A small quadcopter needs a lid that ties its posts together and carries a strapped-on 52 g battery, which presses down with 3.6 N in a hard climb. Measured from the craft's centre, x aft, the posts take M2 screws at (-28.3, ±8.6) and (38.2, ±8) mm, and two upright plates at the nose enter with tabs 5 × 1.5 mm at (-35.8, ±7.75); ahead of x = -41.2 these plates rise past the lid, which must end short of them. Two battery leads of 2.4 mm rise past the tail at about x = 37, within 4 mm of the centreline. At the nose a 12 mm lens swings up to 60° above level in flight, reaching 11 mm from a pivot at x = -42, 10 mm below the lid. Propeller blades sweep to 14 mm from the centreline on both sides. The yearly need is 1,000, and the craft is short of grams.

Strength is easy here. Over the 66.5 mm between posts, 3.6 N gives 60 N mm; across the widest slots 11 mm of width remains, and in 1.5 mm sheet that is about 15 MPa. Thinner sheet would carry the pack too, but the pack also lands on this plate in a crash, so I keep 1.5 mm of 7075-T6.

It is drilled and routed flat. The plate is 18.6 mm wide along the middle and swells to 22.2 mm only round the posts, which keeps it 2.9 mm inside the blades' sweep. Eight slots take out about 1 g. Two more, 6.2 × 1.6 mm with round ends, receive the tabs. The nose notch lets the lens swing up, and the tail notch, open to the rear, lets the leads be laid in from behind instead of threaded. The leads pass within 0.5 mm of that notch, where shaking against a sharp edge could cut the insulation and short the pack. So a rounding cutter follows the whole outline, both notches included, and rounds it by 0.3 mm on both faces; the plate is turned over once for this. The battery's strap then bends round a smooth edge too.

CAD program (FreeCAD, mm):

```python
"""Top plate."""

import math
import FreeCAD as App
import Part
from FreeCAD import Vector

PLATE_T = 1.5
NOSE_X = -41
BODY_HALF = 11.1
FRONT_POST, REAR_POST = (-28.3, 8.6), (38.2, 8)
POSTS = [(x, side * y) for x, y in (FRONT_POST, REAR_POST) for side in (-1, 1)]
M2_CLEAR = 2.2
NOTCH_X, NOTCH_HALF = -36, 5.7
TOP_HALF, EAR_HALF, POST_LOBE, TAIL_NOTCH = 9.3, 10, 3.1, (35.4, 4.3)
TOP_SLOTS = [(-25.6, 3, 4.8, 2), (-9.6, 3.9, 13.8, 3.8), (11.2, 3.9, 13.8, 3.8), (27, 5.7, 8.8, 2.3)]  # x, y, length, width
CAMERA_BAY = 14  # standard nano camera width
SIDE_Y = (CAMERA_BAY + PLATE_T) / 2
TAB_X = -35.8
TAB_SLOT = (6.2, 1.6)
EDGE_R = 0.3  # the battery leads may rub on the tail notch


def rounded(corners):
    """A closed outline through corners (x, y, radius)."""
    points = [Vector(x, y, 0) for x, y, r in corners]
    arcs = []
    for i, (x, y, r) in enumerate(corners):
        p = points[i]
        u = (points[i - 1] - p).normalize()
        v = (points[(i + 1) % len(points)] - p).normalize()
        half = u.getAngle(v) / 2
        setback = r / math.tan(half)
        middle = p + (u + v).normalize() * (r / math.sin(half) - r)
        arcs.append((p + u * setback, middle, p + v * setback))
    edges = []
    for i, arc in enumerate(arcs):
        edges.append(Part.LineSegment(arcs[i - 1][2], arc[0]).toShape())
        edges.append(Part.Arc(*arc).toShape())
    return Part.Face(Part.Wire(edges))


def both_sides(corners):
    """The corners of one side, followed by their mirror images across the x axis."""
    return [*corners, *[(x, -y, r) for x, y, r in reversed(corners) if y]]


def nose_notch():
    return [(NOTCH_X + 0.6, NOTCH_HALF - 2.2, 4.5), (NOSE_X, NOTCH_HALF + 0.4, 1.2)]


def slot(x, y, length, width):
    """A round-ended slot along x, as deep as the plate."""
    r = width / 2
    s = length / 2 - r
    a, b = Vector(x - s, y - r, 0), Vector(x + s, y - r, 0)
    c, d = Vector(x + s, y + r, 0), Vector(x - s, y + r, 0)
    outline = Part.Wire([
        Part.LineSegment(a, b).toShape(),
        Part.Arc(b, Vector(x + s + r, y, 0), c).toShape(),
        Part.LineSegment(c, d).toShape(),
        Part.Arc(d, Vector(x - s - r, y, 0), a).toShape(),
    ])
    return Part.Face(outline).extrude(Vector(0, 0, PLATE_T))


def make_top_plate():
    (fx, fy), (rx, ry) = FRONT_POST, REAR_POST
    side = [*nose_notch(), (NOSE_X, EAR_HALF, 1.5), (fx - 4, EAR_HALF, 2), (fx - 2.4, BODY_HALF, 2), (fx + 3.2, BODY_HALF, 2), (fx + 4.9, TOP_HALF, 1.5),
            (rx - 4, TOP_HALF, 2), (rx - 2, ry + POST_LOBE, 2), (rx + POST_LOBE, ry + POST_LOBE, POST_LOBE), (rx + POST_LOBE, ry - POST_LOBE, 2.7), (*TAIL_NOTCH, 2.8)]
    plate = rounded(both_sides(side)).extrude(Vector(0, 0, PLATE_T))
    rim = [e for e in plate.Edges if abs(e.CenterOfMass.z - PLATE_T / 2) > PLATE_T / 4]
    plate = plate.makeFillet(EDGE_R, rim)  # the outline, on both faces
    cuts = []
    for x, y, length, width in [*TOP_SLOTS, (TAB_X, SIDE_Y, *TAB_SLOT)]:
        cuts += [slot(x, y, length, width), slot(x, -y, length, width)]
    for x, y in POSTS:
        cuts.append(Part.makeCylinder(M2_CLEAR / 2, PLATE_T, Vector(x, y, 0)))
    return plate.cut(cuts)


result = make_top_plate()
Part.show(result)
```
